- Insulating wall of a 12 kV vacuum interrupter. Two stand end to end with a metal ring between them, and hold the vacuum for life.
- One end: a drawn steel cap, whose rim is 77 mm inside and 80 mm outside, is joined to it gas-tight.
- Other end: a copper ring 84 mm across, also joined gas-tight. On one of the two ceramics a 71 mm collar of the ring reaches 3 mm inside.
- Distance between cap rim and ring: 80 mm.
- Inside: a metal shield up to 69.5 mm across, which must not touch. It hangs on the ring and reaches up to 45 mm from it. A 68 mm shield on the cap reaches 9.5 mm in.
- Outside: soft silicone, then cast epoxy.
- Voltage: 75 kV impulse across the open contacts, at worst all on one ceramic.
- The assembled interrupter passes through a vacuum furnace.
- 7,200 a year.

Vacuum for life, 75 kV and a vacuum furnace leave alumina as the natural choice. The part is a plain tube, pressed isostatically and fired. Both ends are then ground flat and metallised, because a braze needs a thin, even gap and won't wet bare ceramic.

Outside it is 84 mm, flush with the copper ring, so the silicone around it has no step there. The 72 mm bore clears the ring's collar by 0.5 mm and the shield by 1.25 mm all round. In the furnace, at some 800 °C, the copper collar grows about 0.66 mm more across than the bore, which leaves it 0.17 mm all round. A fired bore can be 1% out, or 0.7 mm, and would then jam on the collar, so the drawing must ask for at least 71.8 mm.

That makes the wall 6 mm. The cap's rim stands well within it, 2.5 mm from the bore and, past the chamfer, 1.2 mm from the outer edge, which leaves room for a fillet of braze on both sides. The 0.8 mm chamfers protect the brittle outer edges.

With the whole impulse on one ceramic, the mean stress along it is 75 / 80 = 0.94 kV/mm. But the two shields cover up to 45 and 9.5 mm of the bore, and most of the voltage falls over the 25.5 mm between them: about 75 / 25.5 = 2.9 kV/mm, which the interrupter's impulse test must prove. One shape serves both places.

CAD program (build123d, mm):

```python
"""Ceramic."""

from build123d import *

CERAMIC_D = 84
CERAMIC_BORE = 72
CERAMIC_H = 80


def outline(points):
    """A polygon; a third number rounds that corner."""
    spots = [p if isinstance(p, Vector) else Vector(p[0], p[1]) for p in points]
    turning = sum(a.cross(b).Z for a, b in zip(spots, spots[1:] + spots[:1]))
    with BuildSketch() as sketch:
        Polygon(*(spots if turning > 0 else spots[::-1]), align=None)
        for point, spot in zip(points, spots):
            if not isinstance(point, Vector) and len(point) == 3:
                fillet(sketch.vertices().sort_by_distance(spot)[0], point[2])
    return sketch.sketch


def turned(start, *steps, bore=0, edge=0.3, lead_in=0):
    """The half section of a turned piece along z: from start, each step is (diameter, up to z). edge and lead_in chamfer its ends, outside and in the bore."""
    points, z = [], start
    for diameter, end in steps:
        points += [(diameter / 2, z), (diameter / 2, end)]
        z = end
    if edge:
        first, last = points[0][0], points[-1][0]
        points = [(first - edge, start), (first, start + edge), *points[1:-1], (last, z - edge), (last - edge, z)]
    if lead_in:
        points = [(bore / 2 + lead_in, start), *points, (bore / 2 + lead_in, z)]
    return Plane.XZ * outline([(bore / 2, start + lead_in), *points, (bore / 2, z - lead_in)])


diameter = CERAMIC_D
bore = CERAMIC_BORE
length = CERAMIC_H
edge = 0.8
lead_in = 0

with BuildPart() as part:
    revolve(turned(0, (diameter, length), bore=bore, edge=edge, lead_in=lead_in), Axis.Z)

result = part.part
```
